- Job: to clamp a valve ball on its seat while a hydraulic jack holds its load, and to free it gradually for lowering.
- It goes into a stepped bore. Depths from the mouth: 12 mm bore to 8 mm; M10 x 1 thread from 8.5 to 16.5 mm; 9 mm bore to 20 mm; then 7.5 mm bore to the seat.
- The ball is 6 mm; seated, its centre is 22.8 mm deep. Oil at 74 MPa pushes it outward through a 4 mm seat, and half as much again in the proof test.
- Oil round the ball returns to the tank almost without pressure, but none may leak out of the mouth.
- The user turns it with the jack's handle, a tube end 22 mm outside and 15 mm inside, with a slot across it 5 mm wide and 8 mm deep.
- Two turns must open it fully.
- Mud and rain; 50,000 a year.

The ball pushes back with 74 MPa x 12.6 mm² = 930 N, or 1.4 kN at proof load. That is little for an M10 thread, so plain C45 does, turned from 13 mm bright bar, which leaves 0.55 mm a side to turn off the 11.9 mm head.

The tip has a 120° cup, 1.2 mm deep, which centres the ball. Behind it a 6.2 mm neck clears the 7.5 mm bore. The shoulder stops 0.5 mm short of the step in the bore, so the screw always tightens on the ball and never on the shoulder.

An O-ring groove, 2.15 mm wide and 1.15 mm deep, sits in the 11.9 mm head. After two turns out it is still inside the 12 mm bore, so the screw stays sealed while lowering.

The head stands 12 mm proud and enters the handle's bore. A cross hole of 3.97 mm, reamed for a pressed 4 mm pin, gives the handle's slot something to turn.

The model, in FreeCAD:

```python
"""Release screw."""

from math import radians, sin, sqrt, tan

import FreeCAD as App
import Part
from FreeCAD import Vector

RELEASE_BALL = 6
RELEASE_SEAT = 4
RELEASE_DEPTH = 25
RELEASE_D, RELEASE_THREAD, RELEASE_OUT, RELEASE_BORE_L = 12, 10, 12, 8


def seated(ball, hole):
    """How far a ball's centre stands off the edge of its seat."""
    return sqrt(ball**2 - hole**2) / 2


RELEASE_BALL_AT = RELEASE_DEPTH - seated(RELEASE_BALL, RELEASE_SEAT)
RELEASE_CUP = RELEASE_BALL_AT - RELEASE_BALL / 2 / sin(radians(60))  # point of the 120 degree cup that holds the ball
RELEASE_TIP = RELEASE_CUP + 1.2


def turned(*profile):
    """Revolves a profile of (diameter, z) points about Z."""
    points = [Vector(d / 2, 0, z) for d, z in profile]
    face = Part.Face(Part.makePolygon(points + points[:1]))
    return face.revolve(Vector(0, 0, 0), Vector(0, 0, 1), 360)


def ring(bore, outside, thickness):
    return Part.makeCylinder(outside / 2, thickness).cut(Part.makeCylinder(bore / 2, thickness))


RELEASE_SHOULDER, RELEASE_NECK, RELEASE_THREAD_END = 0.5 - RELEASE_BORE_L, 8.6, -15
RELEASE_STEM = [(5.6, -RELEASE_TIP), (6.2, 0.3 - RELEASE_TIP), (6.2, RELEASE_THREAD_END), (RELEASE_NECK, RELEASE_THREAD_END), (RELEASE_THREAD, RELEASE_THREAD_END + 0.7),
                (RELEASE_THREAD, RELEASE_SHOULDER), (RELEASE_D - 0.7, RELEASE_SHOULDER), (RELEASE_D - 0.1, RELEASE_SHOULDER + 0.6)]
RELEASE_HEAD = [(RELEASE_D - 2.1, RELEASE_OUT), (RELEASE_D - 0.1, RELEASE_OUT - 1)]
STEM_GROOVE_W, STEM_GROOVE_DEPTH, RELEASE_GROOVE_Z = 2.15, 1.2, -6.2  # for O-rings of 1.5 cord
CROSS_PIN_Z = 7.5
CROSS_PIN_HOLE = 3.97

cross_pin = Part.makeCylinder(CROSS_PIN_HOLE / 2, 2 * RELEASE_D, Vector(-RELEASE_D, 0, CROSS_PIN_Z), Vector(1, 0, 0))

screw = (
    turned((0, -RELEASE_CUP), (2 * (RELEASE_TIP - RELEASE_CUP) * tan(radians(60)), -RELEASE_TIP), *RELEASE_STEM, *RELEASE_HEAD[::-1], (0, RELEASE_OUT))
    .cut(ring(RELEASE_D - 2 * STEM_GROOVE_DEPTH, RELEASE_D, STEM_GROOVE_W).translated(Vector(0, 0, RELEASE_GROOVE_Z)))
    .cut(ring(RELEASE_NECK, RELEASE_D, STEM_GROOVE_W).translated(Vector(0, 0, RELEASE_SHOULDER - STEM_GROOVE_W)))
    .cut(cross_pin)
)

result = screw
Part.show(result)
```
